Background: a heater's round steel tank hangs on the wall through its thin outer sleeve. This part links the tank to the bolts of a wall hanger. There are two per heater, 100,000 a year.

Datum: the inner face of the sleeve's flat rear wall, on the centre line.
- Tank: stainless steel, 206 mm across, wall 0.91 mm, its vertical axis 110.5 mm in front of the datum. No holes in it.
- Bolts: M5, 40 mm to each side, reaching 5.6 mm past the datum. Nobody can hold a nut inside.
- Load, with a factor of two: 110 N toward the wall on each bolt, and 240 N down in all.
- Foam round the tank has slots from 32 to 70 mm on each side.
- Warm, damp air; no painting after it joins the tank.

Welding to a stainless tank, with no paint afterwards, points to the same metal: 304 sheet, 1.52 mm, passivated.

The part is a strip 25 mm high, bent like a hat. Its web lies against the sleeve. Two legs, 104 mm apart, reach 19.5 mm toward the tank, and their feet lean 35° so that they lie tangent to its curve. That gives each weld a close fit.

With no nut possible, the thread must be in the bracket. Sheet of 1.52 mm holds under two turns of M5, so the die draws a collar 1.6 mm high at each hole and taps it, for almost four turns. The collars stand inside the foam's slots.

Each bolt pulls 12 mm from its leg. Even without counting the collar, the web at the hole sees 1320 / 7.7 = 171 MPa, under the 205 MPa yield of annealed 304. A 5 mm hole in the middle locates the bracket in the welding jig.

The model, in CadQuery:

```python
"""Tank bracket. The web lies inside the sleeve and the feet on the tank; two drawn collars are tapped for the hanger's bolts."""

from math import cos, radians, sin
import cadquery as cq

DEPTH = 240
SLEEVE_T = 0.46
BEND_R = 2
HANGER_PITCH = 80
TANK_D = 206
TANK_Y = 9
BRACKET_T, BRACKET_H, BRACKET_WEB, BRACKET_FOOT, BRACKET_LEAN = 1.52, 25, 104, 16, 35
BRACKET_TAP, BRACKET_COLLAR, JIG_HOLE = 5, 1.6, 5
BRACKET_LEG = DEPTH / 2 - SLEEVE_T - TANK_Y - BRACKET_T / 2 - ((TANK_D + BRACKET_T) / 2 - BRACKET_WEB / 2 * sin(radians(BRACKET_LEAN))) / cos(radians(BRACKET_LEAN))


def hat(thickness, height, web, leg, foot, lean):
    """A strip with its web on z = 0, two legs upward and two feet outward; lengths along the middle of the sheet."""
    t = thickness / 2
    c, s = cos(radians(lean)), sin(radians(lean))
    knee_y, knee_z = web / 2, t + leg
    toe_y, toe_z = knee_y + foot * c, knee_z + foot * s
    miter = t * (1 - s) / c

    web_inner = (knee_y - t, thickness)
    web_outer = (knee_y + t, 0)
    knee_inner = (knee_y + t, knee_z - miter)
    knee_outer = (knee_y - t, knee_z + miter)

    def corners(*points):
        first, second = [cq.selectors.NearestToPointSelector((0, y, z)) for y, z in points]
        return first + second

    half = (
        cq.Workplane("YZ")
        .polyline([
            (0, 0),
            web_outer,
            knee_inner,
            (toe_y + t * s, toe_z - t * c),
            (toe_y - t * s, toe_z + t * c),
            knee_outer,
            web_inner,
            (0, thickness),
        ])
        .close()
        .extrude(height / 2, both=True)
        .edges(corners(web_inner, knee_inner))
        .fillet(BEND_R)
        .edges(corners(web_outer, knee_outer))
        .fillet(BEND_R + thickness)
    )
    return half.union(half.mirror("XZ"))


BRACKET = (BRACKET_T, BRACKET_H, BRACKET_WEB, BRACKET_LEG, BRACKET_FOOT, BRACKET_LEAN)

collars = (
    cq.Workplane("XY")
    .rarray(1, HANGER_PITCH, 1, 2)
    .circle((BRACKET_TAP + BRACKET_T) / 2)
    .extrude(BRACKET_T + BRACKET_COLLAR)
)
taps = (
    cq.Workplane("XY")
    .rarray(1, HANGER_PITCH, 1, 2)
    .circle(BRACKET_TAP / 2)
    .extrude(BRACKET_T + BRACKET_COLLAR)
)
jig_hole = cq.Workplane("XY").circle(JIG_HOLE / 2).extrude(BRACKET_T)

result = hat(*BRACKET).union(collars).cut(taps).cut(jig_hole)
```
